Design the carrier for the electronics in a robot's back. It spans two upright aluminium profiles, 20 mm wide, centred at x ±85, with slots that take M4 nuts at any height.

Seen from behind, x is to the right; z is height above the floor. On its front hangs a computer, 102 x 146 x 35, 0.56 kg and 15 W, centred at (0, 505), with M3 threads at ±42 and ±62 from its middle. Behind it, at the same centre, stands a circuit board with holes at ±60 and ±35. A 60 mm fan sits on the rear at (0, 622), opposite the cover's vents, with 4 mm screws on a 50 mm square. A cable clip needs an M4 fixing at (-39, 672).

Cover ribs leave the space from z 330 to 690. All units are serviced from behind, with the cover off. Yearly need: 300.

Everything hangs on two parallel faces, so a flat sheet does the job without a bend. I laser cut it from 2 mm 5052 aluminium. The load is under 1 kg, and the sheet also spreads some of the computer's 15 W.

The plate is 190 mm wide, flush with the outsides of the profiles, and runs from z 425 to 684, inside the ribs. Four 4.5 mm holes at z 440 and 645 meet the slot nuts, so it can be set in height before tightening.

Computer and board share a centre, but their hole patterns differ, so all eight 3.4 mm holes stay separate. The fan blows through a 56 mm opening. Its four screws need threads, and 2 mm of sheet holds fewer than three turns of M4, so those holes are 5.4 mm, for self-clinching nuts. The clip's hole is 12 mm below the top edge.

CAD program (FreeCAD, mm):

```python
"""Computer plate, drawn lying flat: x is to the right as seen from behind, y is the height above the floor, and the front face is z = 0."""

import FreeCAD as App
import Part
from FreeCAD import Vector

CLEAR = {2: 2.4, 3: 3.4, 4: 4.5, 5: 5.5, 6: 6.6}
CLINCH_HOLE = 5.4
CONTROL_BOARD = (130, 80)
BOARD_MARGIN = 5
VENT_Z = 622
UPRIGHT = (85, 55)
PROFILE = 20
SHEET = 2
COMPUTER_Z = 505
COMPUTER_HOLES = (42, 62)
COMPUTER_SPAN = (425, 684)
COMPUTER_NUT_ZS = (440, 645)
FAN = (60, 60, 15)
FAN_HOLES = 25
CLIP_SCREW = 13
CLIP_AT = (-52, 672)


def pair(x, y):
    return [(-x, y), (x, y)]


def four(x, y, about=(0, 0)):
    return [(about[0] + i * x, about[1] + j * y) for j in (-1, 1) for i in (-1, 1)]


def board_holes(size, about=(0, 0)):
    return four(size[0] / 2 - BOARD_MARGIN, size[1] / 2 - BOARD_MARGIN, about)


CONTROL_POSTS = board_holes(CONTROL_BOARD, (0, COMPUTER_Z))


def through(points, d):
    """Cylinders for round holes through the sheet."""
    return [Part.makeCylinder(d / 2, SHEET + 2, Vector(x, y, -1)) for x, y in points]


COMPUTER_NUTS = [p for z in COMPUTER_NUT_ZS for p in pair(UPRIGHT[0], z)]
FAN_SCREWS, CLIP_FOOT = four(FAN_HOLES, FAN_HOLES, (0, VENT_Z)), (CLIP_AT[0] + CLIP_SCREW, CLIP_AT[1])

width = 2 * UPRIGHT[0] + PROFILE
plate = Part.makeBox(width, COMPUTER_SPAN[1] - COMPUTER_SPAN[0], SHEET, Vector(-width / 2, COMPUTER_SPAN[0], 0))
corners = [e for e in plate.Edges if abs(e.CenterOfMass.z - SHEET / 2) < 0.01]
plate = plate.makeFillet(6, corners)

holes = through([(0, VENT_Z)], FAN[0] - 4)
holes += through(FAN_SCREWS, CLINCH_HOLE)
holes += through(COMPUTER_NUTS + [CLIP_FOOT], CLEAR[4])
holes += through(four(*COMPUTER_HOLES, (0, COMPUTER_Z)) + CONTROL_POSTS, CLEAR[3])

result = plate.cut(holes)
Part.show(result)
```
